Each foot of a toy robot has a small gear train between motor and wheels. This part makes two of its middle steps, the same part in both places.

- It turns freely on a fixed 2 mm steel pin, which is the datum.
- It is driven by a 10-tooth pinion, module 0.5, 20°, profile shift +0.3, on a centre distance of 9.5 mm.
- It drives a 28-tooth wheel, module 0.5, shift −0.3, 2.6 mm wide, also at 9.5 mm. That wheel lies one level, 3.0 mm, below the driving pinion's.
- Reduction in this step: 2.8 to 1.
- Housing: 15.1 mm across and 6.3 mm between end faces. The part may touch the lid.
- Speed up to 4,600 rpm with the wheels off the floor, greased. When a child shoves the toy, the driven wheel pushes back with 12 N at its teeth.
- 400,000 a year.

At 400,000 a year, wheel and pinion come out of one mould as one piece, so no joint between them can slip. Acetal suits greased teeth on a steel pin.

The wheel has 28 teeth and is 2.6 mm wide. The pinion has 10 teeth and is 3.2 mm long, which covers the next wheel and leaves 0.4 mm between the two wheels. The shove gives 12 / (2.6 × 0.5 × 0.28) = 33 MPa at the pinion's teeth. Ten plain teeth would be undercut; a shift of +0.3 thickens their roots and leaves about 1 mm of wall round the bore. The wheel has −0.3, so the centre distance stays at 9.5 mm.

The bore is 2.1 mm in the middle and opens slightly toward both ends, so that a core pin can leave from each side. The gate is a pin point on the wheel's face, clear of the teeth. It lies in a well 0.6 mm deep, so its stub can't rub on the lid.

The part in build123d (millimetres):

```python
"""Compound gear."""

import math
from functools import cache
from build123d import *

DRAFT, FINE_DRAFT = 1, 0.55  # degrees: what rod takes unless told, and the bore's
PIN_FIT = 0.1
LEAD_IN = 0.5
PIN_D = 2


def slope(degrees):
    return math.tan(math.radians(degrees))


def polar(start, length, degrees):
    return start[0] + length * math.cos(math.radians(degrees)), start[1] + length * math.sin(math.radians(degrees))


def rod(at, d, z0, z1, lean=DRAFT):
    """A drafted boss or hole: d across at z0, narrowing toward z1 by lean."""
    high, foot = abs(z1 - z0), Plane((at[0], at[1], z0), x_dir=(1, 0, 0), z_dir=(0, 0, z1 - z0))
    return Solid.make_cone(d / 2, d / 2 - high * slope(lean), high, foot) if lean else Solid.make_cylinder(d / 2, high, foot)


def lead_in(at, d, z, way, wide=LEAD_IN):
    """The chamfer at the mouth of a hole that begins at z and runs that way along Z."""
    return rod(at, d + 2 * wide + 0.2, z - 0.1 * way, z + (wide + 0.2) * way, 45)


MODULE = 0.5
PINION_TEETH = 10
GEAR_TEETH = 28
SHIFT, BACKLASH = 0.3, 0.12
FACE_W, GEAR_PITCH = 2.6, 3  # each gear lies one pitch further out than the last
GATE_R, GATE_WELL_D, GATE_SUNK = 3.5, 2.2, 0.6  # pin gates lie in wells, so that their stubs clear lid and next wheel


def teeth(count, shift, z0, z1):
    """Involute teeth, the first one along +X."""
    pitch = MODULE * count / 2
    base, tip, root = pitch * math.cos(math.radians(20)), pitch + MODULE * (1 + shift), pitch - MODULE * (1.25 - shift)
    involute = lambda r: math.tan(math.acos(min(base / r, 1))) - math.acos(min(base / r, 1))
    half = lambda r: math.degrees((math.pi * MODULE / 2 + 2 * shift * MODULE * slope(20) - BACKLASH / 2) / (2 * pitch)
                                  + involute(pitch) - involute(r))
    start, edges = max(base, root + 0.1), []
    for k in range(count):
        at = lambda r, way, tooth=k: polar((0, 0), r, 360 * tooth / count + way * half(r))
        for way in (-1, 1):
            edges += [Edge.make_line(at(root, way), at(start, way)),
                      Edge.make_three_point_arc(at(start, way), at((start + tip) / 2, way), at(tip, way))]
        edges += [Edge.make_three_point_arc(at(tip, -1), at(tip, 0), at(tip, 1)),
                  Edge.make_three_point_arc(at(root, 1), polar((0, 0), root, 360 * (k + 0.5) / count), at(root, -1, k + 1))]
    return Solid.extrude(Face(Wire.combine(edges)[0]).moved(Pos(0, 0, z0)), (0, 0, z1 - z0))


def gate_well(face):
    return rod((-GATE_R, 0), GATE_WELL_D, face, face - GATE_SUNK, 20)


def compound_gear(pinion_w):
    wheel_top, pinion_end = FACE_W, FACE_W - GEAR_PITCH - pinion_w - 0.2
    with BuildPart() as gear:
        add([teeth(GEAR_TEETH, -SHIFT, 0, wheel_top), teeth(PINION_TEETH, SHIFT, pinion_end, 0)])
        add([rod((0, 0), PIN_D + PIN_FIT, (wheel_top + pinion_end) / 2, end, -FINE_DRAFT) for end in (wheel_top, pinion_end)]
            + [lead_in((0, 0), PIN_D + PIN_FIT, wheel_top, -1, 0.3), gate_well(wheel_top)], mode=Mode.SUBTRACT)
    return gear.part


@cache
def make_compound_gear():
    return compound_gear(FACE_W)


result = make_compound_gear()
```
